Inside a motor's encoder, this part holds a lamp on one side of a spinning glass disc and the sensor board on the other. Nobody can adjust it in assembly. Datum: its seat on the rear bracket, positive rearward.

- Bracket: boss 34 mm across, 4 high; M2.5 threads at (0, ±21.5).
- Disc: 32 mm across, from 16.1 to 17.1, on a 14 mm hub with a 17 mm flange from 14.1 to 16.1. The hub's set screw, at 6 mm on the -x side, must be reachable.
- Lamp: 4.7 mm can with a 5.4 mm flange, aimed at (-13, 0). Its board, 12.5 x 23 mm, has screws at (-12, ±8) and a two-pin header at (-17.8, -5.5) that passes rearward.
- Sensor board: face at 21.3; screws at radius 20, at 60°, 180° and 300°; 2.05 mm locating holes at 120° and 240°.
- The cover leaves a radius of 24 mm, 27 along y.
- Bracket up to 110 °C; 50,000 a year.

With no adjustment allowed, every position has to come out of one mould. Glass-filled PPS keeps its size on a 110 °C bracket.

A C-shaped foot with a 34.05 mm bore centres the carrier on the boss. It is open on the -x side, which makes room for the lamp board and lets a key reach the hub's set screw. Above it a 2 mm deck, with a 15.5 mm hole for the hub, carries the lamp. A tapered bore, 4.8 mm at its tip, aims the can, and its boss stops 1.1 mm short of the disc.

A 2 mm wall rises past the disc to 21.3 mm. It holds three screw posts and two moulded dowels, 2 mm across, which locate the sensor board. Gaps in the wall let a driver reach the two fixing screws. The mould parts on the deck's rear face, with 1° of draft on the walls.

CAD program (FreeCAD, mm):

```python
"""Optical carrier. Z runs along the shaft: the seat on the rear bracket is at z = -61, and rearward is -Z."""

import math
import FreeCAD as App
import Part
from FreeCAD import Vector

LEAD_IN = 0.4  # chamfer of the dowels' tips
MOULD_DRAFT = 0.5
M25_CLEAR = 2.9
TAPPING_PILOT = 1.7
PLATFORM_Z = -61
REAR_BOSS_D, REAR_BOSS_END = 34, -65  # centres the optical carrier
BOARD_FRONT = -82.3
TRACK_R = 13
CARRIER_R, CARRIER_WALL, CARRIER_DRAFT = 23, 2, 1
CARRIER_BORE = REAR_BOSS_D + 0.05  # pilot on the bracket's boss
DECK_FRONT, DECK_REAR, DECK_HOLE = -70, -72, 15.5
SKIRT_OPENING_X = -7
CARRIER_SCREW_Y = 21.5
CARRIER_COLUMN_D = 5.8
CARRIER_NOTCH_W = 7
POST_R, POST_D, POST_ANGLES = 20, 4.8, (60, 180, 300)
DOWEL_ANGLES = (120, 240)
DOWEL_D = 2
DOWEL_H = 3.5
DOWEL_RIB = 3
LED_D = 4.7
LED_FLANGE_D = 5.4
LED_FLANGE_T = 0.5
LED_STAND = 0.4
LED_SOCKET_D, LED_SOCKET_END = 7.4, -76
LED_SCREW_AT = (-12, 8)
HEADER_PLACE = (-17.8, -5.5)
HEADER_PITCH = 2
ORIGIN, Z_AXIS = Vector(0, 0, 0), Vector(0, 0, 1)


def polar(r, degrees):
    return Vector(r * math.cos(math.radians(degrees)), r * math.sin(math.radians(degrees)), 0)


def slope(degrees):
    return math.tan(math.radians(degrees))


def pair(x, y):
    return [Vector(x, y, 0), Vector(x, -y, 0)]


CARRIER_HOLES = pair(0, CARRIER_SCREW_Y)
POSTS = [polar(POST_R, angle) for angle in POST_ANGLES]
DOWELS = [polar(POST_R, angle) for angle in DOWEL_ANGLES]


def drafted(r, start, end, angle, sweep=360):
    """A round drawn from one level to another, narrowing on its way (widening if the angle is negative)."""
    end_r = r - abs(end - start) * slope(angle)
    low_r, high_r = (r, end_r) if start < end else (end_r, r)
    return Part.makeCone(low_r, high_r, abs(end - start), Vector(0, 0, min(start, end)), Z_AXIS, sweep)


def prism(points, direction):
    return Part.Face(Part.makePolygon(points + points[:1])).extrude(direction)


def drafted_rib(place, heading, width, length, start, end):
    """A rib with a round end at its place, running from there along its heading."""
    r = width / 2
    end_r = r - abs(end - start) * slope(CARRIER_DRAFT)
    nose = drafted(r, start, end, CARRIER_DRAFT, 180).rotated(ORIGIN, Z_AXIS, 90)
    arm = prism(
        [Vector(0, -r, start), Vector(0, r, start), Vector(0, end_r, end), Vector(0, -end_r, end)],
        Vector(length, 0, 0),
    )
    return nose.fuse(arm).rotated(ORIGIN, Z_AXIS, heading).translated(place)


def cored_hole(d, start, end, angle=MOULD_DRAFT):
    """The room of a core pin that is d across at its tip."""
    root = d / 2 + abs(end - start) * slope(angle)
    return drafted(root, start, end, angle)


# deck, with its seam inside a column
deck_t = DECK_FRONT - DECK_REAR
deck = Part.makeCylinder(CARRIER_R, deck_t, Vector(0, 0, DECK_REAR)).rotated(ORIGIN, Z_AXIS, 90)
deck = deck.multiFuse([
    Part.makeCylinder(CARRIER_COLUMN_D / 2, deck_t, place + Vector(0, 0, DECK_REAR)) for place in CARRIER_HOLES
])
deck = deck.cut(Part.makeCylinder(DECK_HOLE / 2, deck_t, Vector(0, 0, DECK_REAR)))

# a C round the bracket's boss, open where the LED board lies; the cones' seams lie in the opening
foot = drafted(CARRIER_BORE / 2 + CARRIER_WALL, DECK_FRONT, PLATFORM_Z, CARRIER_DRAFT)
foot = foot.rotated(ORIGIN, Z_AXIS, 180)
foot = foot.multiFuse([
    drafted_rib(place, heading, CARRIER_COLUMN_D, CARRIER_SCREW_Y, DECK_FRONT, PLATFORM_Z)
    for place, heading in zip(CARRIER_HOLES, (-90, 90))
])
bore_r = CARRIER_BORE / 2 - (REAR_BOSS_END - DECK_FRONT) * slope(CARRIER_DRAFT)
bore = drafted(bore_r, DECK_FRONT, PLATFORM_Z, -CARRIER_DRAFT).rotated(ORIGIN, Z_AXIS, 180)
opening_end = SKIRT_OPENING_X + (PLATFORM_Z - DECK_FRONT) * slope(CARRIER_DRAFT)
opening = prism(
    [
        Vector(SKIRT_OPENING_X - CARRIER_R, -CARRIER_R, DECK_FRONT),
        Vector(SKIRT_OPENING_X, -CARRIER_R, DECK_FRONT),
        Vector(opening_end, -CARRIER_R, PLATFORM_Z),
        Vector(SKIRT_OPENING_X - CARRIER_R, -CARRIER_R, PLATFORM_Z),
    ],
    Vector(0, 2 * CARRIER_R, 0),
)
foot = foot.cut(bore).cut(opening)

# wall with posts and ribs; the cones' seams lie in the notch
wall = drafted(CARRIER_R, DECK_REAR, BOARD_FRONT, CARRIER_DRAFT).rotated(ORIGIN, Z_AXIS, 90)
room = drafted(CARRIER_R - CARRIER_WALL, DECK_REAR, BOARD_FRONT, -CARRIER_DRAFT).rotated(ORIGIN, Z_AXIS, 90)
for angles, width in ((POST_ANGLES, POST_D), (DOWEL_ANGLES, DOWEL_RIB)):
    for angle in angles:
        room = room.cut(
            drafted_rib(polar(POST_R, angle), angle, width, CARRIER_R - POST_R, DECK_REAR, BOARD_FRONT)
        )
notch_start = CARRIER_NOTCH_W / 2
notch_end = notch_start + (DECK_REAR - BOARD_FRONT) * slope(CARRIER_DRAFT)
notch = prism(  # for the driver
    [
        Vector(-notch_start, -1.5 * CARRIER_R, DECK_REAR),
        Vector(notch_start, -1.5 * CARRIER_R, DECK_REAR),
        Vector(notch_end, -1.5 * CARRIER_R, BOARD_FRONT),
        Vector(-notch_end, -1.5 * CARRIER_R, BOARD_FRONT),
    ],
    Vector(0, 3 * CARRIER_R, 0),
)
wall = wall.cut(room).cut(notch)

led_place = Vector(-TRACK_R, 0, 0)
bosses = [
    drafted(POST_D / 2, DECK_REAR, LED_SOCKET_END, CARRIER_DRAFT).translated(place) for place in pair(*LED_SCREW_AT)
]
bosses.append(drafted(LED_SOCKET_D / 2, DECK_REAR, LED_SOCKET_END, CARRIER_DRAFT).translated(led_place))

carrier = deck.multiFuse([foot] + wall.Solids + bosses).removeSplitter()

for place in CARRIER_HOLES:
    carrier = carrier.cut(cored_hole(M25_CLEAR, PLATFORM_Z, DECK_REAR).translated(place))
# the can is aimed by its bore and seats on its flange
carrier = carrier.cut(cored_hole(LED_D + 0.1, DECK_FRONT, LED_SOCKET_END).translated(led_place))
carrier = carrier.cut(
    cored_hole(LED_FLANGE_D + 0.2, DECK_FRONT, DECK_FRONT - LED_STAND - LED_FLANGE_T).translated(led_place)
)
for place in pair(*LED_SCREW_AT):
    carrier = carrier.cut(
        Part.makeCylinder(TAPPING_PILOT / 2, DECK_FRONT - LED_SOCKET_END, place + Vector(0, 0, LED_SOCKET_END))
    )
# window for the header
header_x, header_y = HEADER_PITCH + 0.4, 2 * HEADER_PITCH + 0.4
carrier = carrier.cut(
    Part.makeBox(
        header_x,
        header_y,
        deck_t,
        Vector(HEADER_PLACE[0] - header_x / 2, HEADER_PLACE[1] - header_y / 2, DECK_REAR),
    )
)
for place in POSTS:
    carrier = carrier.cut(cored_hole(TAPPING_PILOT - 0.1, BOARD_FRONT, DECK_REAR).translated(place))

dowel_end = BOARD_FRONT - DOWEL_H
carrier = carrier.multiFuse([
    Part.makeCylinder(DOWEL_D / 2, DOWEL_H, place + Vector(0, 0, dowel_end)) for place in DOWELS
]).removeSplitter()
tips = [e for e in carrier.Edges if e.CenterOfMass.z < dowel_end + 0.01]
carrier = carrier.makeChamfer(LEAD_IN, tips)

result = carrier
Part.show(result)
```
